Design the flap that rocks between two ports of a pool cleaner's valve and shuts them in turn, several times a second, driven by the water alone. The pin's axis is the datum.
- Pin: 4 mm diameter, fixed across the chamber.
- Two flat seats, each 25° from the middle line and 5.5 mm from the pin's axis.
- Side walls: 45.3 mm apart at the pin, 47 mm apart 83 mm away from it. Suction can bend each in by an estimated 0.65 mm.
- Ports: 33 mm bores, parallel to the middle line and 25 mm either side of it. Their draft narrows them to 32 mm at the seats' far ends.
- The open side's mouth should about equal one bore, 855 mm².
- Up to 0.3 bar across a shut port.
- The flow pushes the flap toward the pin. Free length from the pin: 130 mm.
- Comes off by hand, without tools. Grit in the water.
- 30,000 a year.

Endless blows on two seats rule out a brittle plastic, and the flap must seal without a gasket. Hard TPU, injection moulded, does both.

It is a wedge with faces about 19° from the middle, so it swings 12° between the seats. With 88 mm faces the far end opens 88 x sin 12° = 18 mm; times 47 mm that is 860 mm², the bore asked for. It clears each side wall by 1 mm. Walls bent in by the estimated 0.65 mm leave 0.35 mm a side; a gap of 0.7 mm would leave 0.05 mm, less than a TPU moulding of this width varies, and the flap could jam. The faces still lap the ports by over 5 mm at each side.

A shut port cuts the seat in an oval of 855 / sin 25° = 2,000 mm², so 0.3 bar presses with 60 N. The sides are cored out to even walls, and a 4 mm middle web ties the two faces together.

The pin's groove opens toward the tip. Since the flow thrusts that way, the closed half does the work. Lips with a 3 mm gate, only 12 mm long, snap over the 4 mm pin and hold at rest. A tab with a bead at the wide end pulls the flap off.

CAD program (CadQuery, mm):

```python
"""Hammer. A wedge of hard TPU, snapped on the pin and pulled off by its tab. The flow thrusts it toward its tip, so it works on the closed half of its groove;
the lips carry it only at rest. Its faces meet the seats at their far ends, and the pin's play lets them lie flat."""

from math import cos, degrees, radians, sin, tan
import cadquery as cq

DRAFT = 1
CORE_DRAFT = 0.6
DECK_START_U = 25
PIN_U = 108
PIN_D = 4
SEAT_OFFSET = 5.5
CHAMBER_X = 23.5
HAMMER_ANGLE, HAMMER_L, HAMMER_POINT, HAMMER_SIDE_GAP = 19, 88, 6, 1  # the gap leaves room for walls that suction bends in
HAMMER_WALL, HAMMER_PLAY, HAMMER_DRAFT = 4, 0.2, 2.5
EYE_D, GATE_W, GATE_L, HORN_H, LIP_H = 4.7, 3, 12, 3, 3.9
TAB_L, TAB_W, TAB_BEAD_D = 14, 24, 7


def slope(angle):
    return tan(radians(angle))


def drafted(points, x, length, taper, radius=0):
    """A polygon that stands at x and runs along X, narrowing by the taper. The radius rounds its corners."""
    profile = cq.Face.makeFromWires(cq.Wire.makePolygon([cq.Vector(x, y, z) for y, z in points], close=True))
    if radius:
        profile = profile.fillet2D(radius, profile.Vertices())
    near = profile.outerWire()
    far = near.offset2D(-abs(length) * slope(taper), "intersection")[0].translate(cq.Vector(length, 0, 0))
    return cq.Workplane(obj=cq.Solid.makeLoft([near, far], True))


def vee(radius, angle, length, centre=0):
    """A wedge whose faces run from a round tip, each at that angle from the middle line."""
    a = radians(angle)
    touch = (radius * cos(a), centre + radius * sin(a))
    end = (touch[0] + length * sin(a), touch[1] - length * cos(a))
    return touch, end


def chamber_x(u):
    """Half the chamber's width."""
    return CHAMBER_X + (DECK_START_U - u) * slope(CORE_DRAFT)


def between_walls(gap=0, origin_u=0):
    """All that lies between the chamber's side walls, less a gap at each."""
    points = [(side * (chamber_x(u) - gap), u - origin_u) for side, u in ((1, -120), (1, 150), (-1, 150), (-1, -120))]
    return cq.Workplane("XZ").polyline(points).close().extrude(100, both=True)


HAMMER_TIP_R, HAMMER_FACE = SEAT_OFFSET - HAMMER_PLAY, HAMMER_ANGLE + degrees(HAMMER_PLAY / HAMMER_L)


def hammer_pocket():
    """It cores one side of the hammer out, down to the middle web."""
    end = vee(HAMMER_TIP_R, HAMMER_FACE, HAMMER_L)[1]
    wall = HAMMER_WALL - CHAMBER_X * slope(HAMMER_DRAFT) / 2
    inner = lambda u: (HAMMER_TIP_R - wall) / cos(radians(HAMMER_FACE)) - u * slope(HAMMER_FACE)
    high, low = -wall - EYE_D / 2 - 0.5, end[1] + wall - 0.6
    outline = [(-inner(high), high), (-inner(low), low), (0, end[1] - HAMMER_POINT + wall), (inner(low), low), (inner(high), high)]
    return drafted(outline, CHAMBER_X, HAMMER_WALL / 2 - CHAMBER_X, HAMMER_DRAFT, radius=2.5)


def hammer_eye():
    """One half of the pin's groove. Lips close over it in the middle only."""
    r, gate, centre = EYE_D / 2, GATE_W / 2, (EYE_D - PIN_D) / 2 - HAMMER_PLAY
    groove = cq.Solid.makeCone(r, r + CHAMBER_X * slope(CORE_DRAFT), CHAMBER_X, cq.Vector(0, 0, centre), cq.Vector(1, 0, 0))
    lips = [(-gate, 0), (gate, 0), (gate, 2.4), (gate + 0.7, LIP_H), (gate + 0.7, 7), (-gate - 0.7, 7), (-gate - 0.7, LIP_H), (-gate, 2.4)]
    horns = [(0.1 - r, 0.5), (r - 0.1, 0.5), (r + 0.3, HORN_H), (6, HORN_H), (6, 7), (-6, 7), (-6, HORN_H), (-r - 0.3, HORN_H)]
    return (
        cq.Workplane(obj=groove)
        .union(drafted(lips, 0, GATE_L / 2 + 1, -DRAFT))
        .union(drafted(horns, GATE_L / 2, CHAMBER_X - GATE_L / 2, -DRAFT))
    )


touch, end = vee(HAMMER_TIP_R, HAMMER_FACE, HAMMER_L)
point, horn = end[1] - HAMMER_POINT, GATE_W / 2 + 1.4

side = (
    cq.Sketch()
    .polygon([(0, point), end, touch, (horn, LIP_H), (-horn, LIP_H), (-touch[0], touch[1]), (-end[0], end[1]), (0, point)])
    .vertices("<X or >X")
    .fillet(1.5)
    .reset()
)
tab = (
    cq.Workplane("YZ")
    .moveTo(0, point + 1 - (TAB_L + 1) / 2)
    .rect(HAMMER_WALL, TAB_L + 1)
    .extrude(TAB_W / 2, both=True)
    .moveTo(0, point - TAB_L)
    .circle(TAB_BEAD_D / 2)
    .extrude(TAB_W / 2, both=True)
)
pocket, eye = hammer_pocket(), hammer_eye()

hammer = (
    cq.Workplane("YZ")
    .placeSketch(side)
    .extrude(CHAMBER_X, both=True)
    .intersect(between_walls(HAMMER_SIDE_GAP, PIN_U))
    .union(tab)
    .cut(pocket)
    .cut(pocket.mirror("YZ"))
    .cut(eye)
    .cut(eye.mirror("YZ"))
)

result = hammer
```
